Inside a servo motor, one part closes off the winding, holds the rear bearing and carries the holding brake. All heights are from the motor's mounting face.

- Housing: aluminium octagon, 180 across flats, bored 170 from the rear down to a shoulder at 149.
- Coil ends reach 147, between radius 66 and 78; the rotor ends at 139.
- Bearing 6205 (52 outside, 15 wide) starts at 142. Its outer ring must slide, pushed forward by a wave spring 2 high when fitted.
- The 25 mm shaft runs on through to the brake.
- Brake: 148 diameter, seated at 162, three M6 screws on a 132 circle. It holds 60 N m.
- Motor length is tight.
- 450 needed a year.

All its seats are round and share one axis, so I turn it from 6061 bar and then tap three M6 holes right through for the brake.

The disc is 13 thick, from the housing's shoulder to the brake. Bearing, spring and a 3 mm lip behind them need 20. The missing 7 is found by letting a 68 mm hub reach forward inside the ring of coil ends, where it still clears the rotor by 3. Without that the motor would be 7 mm longer.

The bearing bore is 52.02, so the ring slides under its spring. The rim is 170.08 and is pressed into the housing. With 5 mm of wall at the flats, that interference grips with roughly 1.9 MPa. Over the rim, at a friction of 0.15, it holds about 150 N m, well over the brake's 60, so no screws are needed there. Both parts are aluminium, and heat does not loosen the fit.

CAD program (FreeCAD, mm):

```python
"""Large motor shield."""

import math
import FreeCAD as App
import Part
from FreeCAD import Vector

FIRM = 0.08


def polar(radius, angle):
    return radius * math.cos(math.radians(angle)), radius * math.sin(math.radians(angle))


def ring(z, d, count, start=0):
    """Places on a bolt circle."""
    return [Vector(*polar(d / 2, start + 360 * k / count), z) for k in range(count)]


def chamfered(profile):
    """Points (r, z) or (r, z, chamfer) as a plain polygon."""
    points = []
    for before, p, after in zip(profile[-1:] + profile[:-1], profile, profile[1:] + profile[:1]):
        if len(p) == 2:
            points.append(p)
            continue
        for q in (before, after):
            share = p[2] / math.dist(p[:2], q[:2])
            points.append((p[0] + (q[0] - p[0]) * share, p[1] + (q[1] - p[1]) * share))
    return points


def turned(profile):
    """A half section (r, z), revolved about z."""
    points = [Vector(r, 0, z) for r, z in chamfered(profile)]
    face = Part.Face(Part.makePolygon(points + points[:1]))
    return face.revolve(Vector(0, 0, 0), Vector(0, 0, 1), 360)


# Rear bearing 6205; its outer ring has to float and slides in H7
outer, wide = 52, 15
sliding_seat = outer + 0.02
WAVE_HIGH = 2  # a wave spring as fitted; free it is 3.5

# Motor
long = 239
plate = 16
tie = 6
stator = 168
stack = 110
brake_high = 53
brake_circle = 132

WINDING = 8
WINDING_GAP = 2
RESOLVER_HIGH = 14

stack_low = plate + 3 + WINDING_GAP + WINDING
stack_high = stack_low + stack
shield_low = stack_high + WINDING + WINDING_GAP
resolver_low = long - RESOLVER_HIGH - 8
shield_high = resolver_low - brake_high - 2
rear_low = shield_high - 3 - WAVE_HIGH - wide  # the rear bearing reaches in under the coils' ends

r = sliding_seat / 2
seat = rear_low + wide + WAVE_HIGH
hub = outer / 2 + 8
rim = stator / 2 + 1 + FIRM / 2
shield_profile = [
    (r, rear_low, 0.6),
    (hub, rear_low, 0.5),
    (hub, shield_low),
    (rim, shield_low, 0.8),
    (rim, shield_high, 0.5),
    (r - 3, shield_high),
    (r - 3, seat),
    (r, seat),
]

# Brake screws, tapped right through the shield
thread = shield_high - shield_low + 2
shield_holes = [
    Part.makeCylinder(tie / 2, thread + 1, at)
    for at in ring(shield_high - thread, brake_circle, 3, 60)
]

result = turned(shield_profile).cut(shield_holes)
Part.show(result)
```
